Could you design the plate that a drone's camera locks onto? It rides on eight rubber dampers. Datum: the camera's vertical pan axis; x runs aft.

The dampers have 6.5 mm necks, 2.5 mm long, at (46, ±18.5), (-34, ±18.5), (25, ±37.5) and (-13, ±37.5). The camera's plug is 29.9 mm in diameter and comes from below. Its three lugs reach a 19.5 mm radius. Locked, they rest on the plate at 0°, 120° and 240°, and are 13, 8 and 8 mm wide. They enter 60° further round. A cap covers the plug from above, held by M2 screws at 24 mm radius, at 55°, 125°, 235° and 305°. A release button 16 mm wide slides just above the plate, out to x = -33.

Payloads weigh up to 2.4 kg and landings reach 3 g. We need 120 a year, used outdoors.

The dampers' necks fix the thickness at 2.5 mm, and everything else is an outline, so the plate is laser-cut from 6061. Only the four M2 holes need a second step, drilling and tapping. Tumbling takes the sharp edges off before anodising, which matters where silicone sits in the holes.

A 56 mm disc surrounds the plug's 30.1 mm bore. Eight arms, 13 mm wide, run out to the dampers and leave 3.25 mm of metal round each hole.

Three notches let the lugs through. They are 3 mm wider than their lugs, at 16, 11 and 11 mm, so the 13 mm lug passes one notch only and the camera can't go in turned. After the 60° twist the lugs rest on solid plate, on a ledge about 4.4 mm deep, which takes the 71 N of a hard landing.

A tongue 24 mm wide reaches forward to x = -35 and shields the release button from below.

The model, in FreeCAD:

```python
"""Floating plate. Rides on the dampers; the gimbal's three lugs pass its notches and twist onto it."""

import FreeCAD as App
import Part
from FreeCAD import Vector
from math import cos, radians, sin

YAW_X = -5
QUADRANTS = [(-1, -1), (1, -1), (1, 1), (-1, 1)]
CAGE_X = 1
DAMPERS = [(CAGE_X + sx * x, sy * y) for x, y in ((40, 18.5), (19, 37.5)) for sx, sy in QUADRANTS]
DAMPER_NECK = 6.5
FLOAT_THICK = 2.5
MOUNT_SCREWS = [(24 * cos(radians(a)), 24 * sin(radians(a))) for a in (55, 125, 235, 305)]
PLUG_R = 15
PLUG_LUG_R = 19.5
TWIST = 60
PLUG_LUGS = {0: 13, 120: 8, 240: 8}  # angle and width; the wide lug passes one notch only, and ends the twist against the cap
LUG_PASS = 1.5

ORIGIN = Vector(0, 0, 0)
UP = Vector(0, 0, 1)


def arm(x, y, width):
    """An arm from the plate's centre to a round end about (x, y)."""
    end = Vector(x, y, 0)
    along = Vector(x, y, 0).normalize() * (width / 2)
    side = Vector(-along.y, along.x, 0)
    wire = Part.Wire([
        Part.makeLine(side * -1, end - side),
        Part.Arc(end - side, end + along, end + side).toShape(),
        Part.makeLine(end + side, side),
        Part.makeLine(side, side * -1),
    ])
    return Part.Face(wire).extrude(Vector(0, 0, FLOAT_THICK))


def notch(angle, width):
    """A notch with rounded corners, out from the bore at an angle."""
    box = Part.makeBox(12, width, FLOAT_THICK, Vector(PLUG_LUG_R + 0.5 - 12, -width / 2, 0))
    upright = [e for e in box.Edges if e.BoundBox.ZLength > FLOAT_THICK / 2]
    return box.makeFillet(1, upright).rotated(ORIGIN, UP, angle)


ears = [(x - YAW_X, y) for x, y in DAMPERS]

# the seams of disc and bore face -x, where the tab and a notch take them away
disc = Part.makeCylinder(28, FLOAT_THICK).rotated(ORIGIN, UP, 180)
tab = Part.makeBox(15, 24, FLOAT_THICK, Vector(-35, -12, 0))
plate = disc.multiFuse([arm(x, y, 13) for x, y in ears] + [tab]).removeSplitter()

cuts = [Part.makeCylinder(PLUG_R + 0.05, FLOAT_THICK).rotated(ORIGIN, UP, 180)]
for angle, width in PLUG_LUGS.items():
    cuts.append(notch(angle + TWIST, width + 2 * LUG_PASS))
for x, y in ears:
    cuts.append(Part.makeCylinder(DAMPER_NECK / 2, FLOAT_THICK, Vector(x, y, 0)))
for x, y in MOUNT_SCREWS:
    cuts.append(Part.makeCylinder(1, FLOAT_THICK, Vector(x, y, 0)))

result = plate.cut(cuts).removeSplitter()
Part.show(result)
```
